The pilot of our toy quadcopter needs a contrasting cap on the body that points the way of the nose. It carries no flight load, but gets handled and knocked.

Datum: body centre at the seam, nose +x, up +z. The body under the cap is a smooth hump, symmetrical about the midline. Its half width and height are 23 and 19 mm at x -27, 21.5 and 23.5 at x 0, and 20.5 and 24 from x 12 to 22; a dome then closes it at x 53. On the midline, at x 34 and x -9, the body has round wells 3.2 mm wide with their floors at z 18.2. A 1.4 x 4 mm tapping screw comes up through each floor, which is 1 mm thick.

Keep the cap above z 12, clear of the body's seam and sides. No fastening may show from outside. We build 200,000 craft a year, one cap on each.

A visible cap with a curved surface suits ABS, moulded in black in a cavity with a fine texture, since a polished black face shows every sink mark. It is a skin 0.9 mm thick that follows the hump at a gap of 0.2 mm, so small errors in either piece don't make it rock.

The outline does the pointing. It narrows to a rounded tip at x 50, and at the rear it splits into two rounded tips, 35 mm apart over their edges, with a notch between them. In all it is about 76 mm long. The lower edge stops at z 13.

Two bosses, 3 mm across, drop into the wells with 0.2 mm of play and locate the cap. They stand on the well floors, so the screws pull against solid plastic and not against the thin skin. Each screw has 4 - 1 = 3 mm of thread in its boss, in a 1.1 mm pilot hole that stops short of the outside.

The holes run deeper than the screws need. Ended 1 mm past the screws' tips, at z 22.2, they would leave 2.0 mm of plastic over the one at x 34 and 1.6 mm over the one at x -9, against 0.9 mm in the skin around them. Such thick spots sink as they cool and would show where the screws are. So the holes run on to z 23.3 at x 34 and z 22.8 at x -9, which leaves 0.9 and 1.0 mm over them; the texture hides the slight sink that the bosses' walls still draw.

The model, in build123d:

```python
"""Canopy."""

import math
from bisect import bisect
from functools import cache
from itertools import accumulate
from build123d import *

WALL = 0.9
DRAFT = 0.7
LEAN_ANGLE = 2  # draft of the skin at the seam
LEAN = math.tan(math.radians(LEAN_ANGLE))
TAIL, NOSE_FROM, NOSE = -44, 22, 31
CABIN = [(TAIL - 2, 13.6, 8, 3), (-41, 17, 12, 3), (-35, 20.5, 15.5, 3.4), (-27, 23, 19, 4), (-14, 22.5, 22, 3.2), (0, 21.5, 23.5, 2.7), (12, 20.5, 24, 2.6), (NOSE_FROM, 20.5, 24, 2.6)]
CHIN = [(16, 20.5, 15.3, 2.2), (NOSE_FROM, 20.5, 15.5, 2.2)]
CANOPY = [(50.3, 0), (48.3, 6), (43, 10.3), (35, 13), (25, 14), (15, 13.3), (5, 12), (-5, 12), (-16, 14), (-27, 18)]  # its left edge
CANOPY_NOTCH, CANOPY_GAP, CANOPY_FOOT = -22.5, 0.2, 13
CANOPY_BOSSES, CANOPY_BOSS_D, CANOPY_BOSS_Z = (34, -9), 3, 18.2  # along the middle
CANOPY_PILOTS = (23.3, 22.8)  # tops of the bosses' pilot holes, about a wall below the outside: thicker roots would draw sink marks
CANOPY_SCREW = (1.4, 4)


def between(rows, x):
    """The row at x, on curves that pass through the given rows and never overshoot them."""
    x = min(max(x, rows[0][0]), rows[-1][0])
    k = min(bisect([r[0] for r in rows], x), len(rows) - 1) - 1
    rate = lambda i, c: (rows[i + 1][c] - rows[i][c]) / (rows[i + 1][0] - rows[i][0])

    def slope(i, c):
        p, q = rate(max(i - 1, 0), c), rate(min(i, len(rows) - 2), c)
        return 2 * p * q / (p + q) if p * q > 0 else 0

    h = rows[k + 1][0] - rows[k][0]
    t = (x - rows[k][0]) / h
    return [(1 + 2 * t) * (1 - t) ** 2 * rows[k][c] + t * (1 - t) ** 2 * h * slope(k, c) + t * t * (3 - 2 * t) * rows[k + 1][c] + t * t * (t - 1) * h * slope(k + 1, c)
            for c in range(1, len(rows[0]))]


def steps(a, b, count):
    return [a + (b - a) * k / count for k in range(count + 1)]


def crown(form, ridge, rim, wall, side):
    """One section of a skin, from its ridge down to its rim at the seam. form(x, y) gives the share of the half width, the height and the fullness."""
    def level(x, y, z):
        share, high, n = form(x, y)
        return abs(share) ** n + abs(z / high) ** n

    fine = []
    for t in steps(0, 1, 60):
        x, y = (a + (b - a) * (1 - (1 - t) ** 3) for a, b in zip(ridge, rim))
        share, high, n = form(x, y)
        fine.append((x, y, high * max(1 - share ** n, 0) ** (1 / n) * (t < 1)))
    run = [0, *accumulate(math.dist(a, b) for a, b in zip(fine, fine[1:]))]
    points = []
    for s in steps(0, run[-1], 7):
        i = min(bisect(run, s), 60) - 1
        x, y, z = (a + (b - a) * (s - run[i]) / (run[i + 1] - run[i]) for a, b in zip(fine[i], fine[i + 1]))
        e = 1e-3
        out = Vector(level(x + e, y, z) - level(x - e, y, z), level(x, y + e, z) - level(x, y - e, z), level(x, y, z + e) - level(x, y, z - e)).normalized()
        p = Vector(x, y, z) - out * wall - Vector(out.X, out.Y) * LEAN * z
        points.append(Vector(p.X, p.Y, side * p.Z))
    across = (Vector(rim) - Vector(ridge)).normalized()
    return points, [across * run[-1] / 7, (across * LEAN - Vector(0, 0, side)) * run[-1] / 7]


def skin_faces(sections, tip, wall):
    """The skin on the +y side through the sections, and the dome that closes it over the length tip."""
    last, _ = sections[-1]
    x, half = last[0].X, last[-1].Y
    last[:] = [Vector(x, p.Y, p.Z) for p in last]
    curves = [Edge.make_spline(points, ways, parameters=list(range(8)), scale=False) for points, ways in sections]
    stretch = (tip - wall) / half
    dome = Face.revolve(curves[-1], -90, Axis((x, 0, 0), (0, 0, 1)))
    return [Shell.make_loft([Wire([c]) for c in curves]).face(), dome.transform_geometry(Matrix([[stretch, 0, 0, x * (1 - stretch)], [0, 1, 0, 0], [0, 0, 1, 0]]))]


def closed(faces):
    """The solid between a skin and the plane of the seam."""
    rim = [e for f in faces for e in f.edges() if abs((e @ 0.3).Z) + abs((e @ 0.7).Z) < 1e-4]
    return Solid(Shell([*faces, Face(Wire.combine(rim, 1e-4)[0])])).fix()


@cache
def cabin_skin(side, wall=0.0):
    """The cabin with its nose above the seam (1), or the chin below it (-1)."""
    rows = CABIN if side > 0 else CHIN

    def form(x, y):
        half, high, n = between(rows, x)
        return y / half, high, n

    sections = [crown(form, (x, 0), (x, between(rows, x)[0]), wall, side) for x in steps(rows[0][0] - 4, NOSE_FROM, 18 if side > 0 else 4)]
    half = skin_faces(sections, NOSE, wall)
    back = [e for e in half[0].edges() if (e @ 0.5).X < rows[0][0] - 3.9][0]
    foot = max(back.vertices(), key=lambda v: v.Y).center()
    end = Face(Wire([back, back.mirror(Plane.XZ), Edge.make_line(foot, (foot.X, -foot.Y, 0))]))
    return closed([*half, *(f.mirror(Plane.XZ) for f in half), end])


def post(x, y, root, tip, d, draft=DRAFT):
    """A boss, peg or core pin: d across at its tip, and drafted toward its root."""
    at = Plane((x, y, tip), x_dir=(0.8, 0.6, 0), z_dir=(0, 0, math.copysign(1, root - tip)))
    high = abs(root - tip)
    return Solid.make_cone(d / 2, d / 2 + high * math.tan(math.radians(draft)), high, at) if draft else Solid.make_cylinder(d / 2, high, at)


def pilot(screw):
    return round(0.78 * screw[0] * 20) / 20


@cache
def make_canopy():
    bosses = [post(x, 0, 26, CANOPY_BOSS_Z, CANOPY_BOSS_D) for x in CANOPY_BOSSES]
    with BuildPart() as canopy:
        with BuildSketch(Plane.XY.offset(CANOPY_FOOT)):
            with BuildLine():
                Spline(*[(x, -y) for x, y in CANOPY[:0:-1]], *CANOPY)
                ThreePointArc(CANOPY[-1], (CANOPY_NOTCH, 0), (CANOPY[-1][0], -CANOPY[-1][1]))
            make_face()
            fillet(vertices().group_by(Axis.X)[0], 0.7)
        extrude(amount=15)
        add(cabin_skin(1, -CANOPY_GAP - WALL), mode=Mode.INTERSECT)
        add(cabin_skin(1, -CANOPY_GAP).cut(*bosses), mode=Mode.SUBTRACT)
        add([post(x, 0, 17, top, pilot(CANOPY_SCREW), 0) for x, top in zip(CANOPY_BOSSES, CANOPY_PILOTS)], mode=Mode.SUBTRACT)
    return canopy.part


result = make_canopy()
```
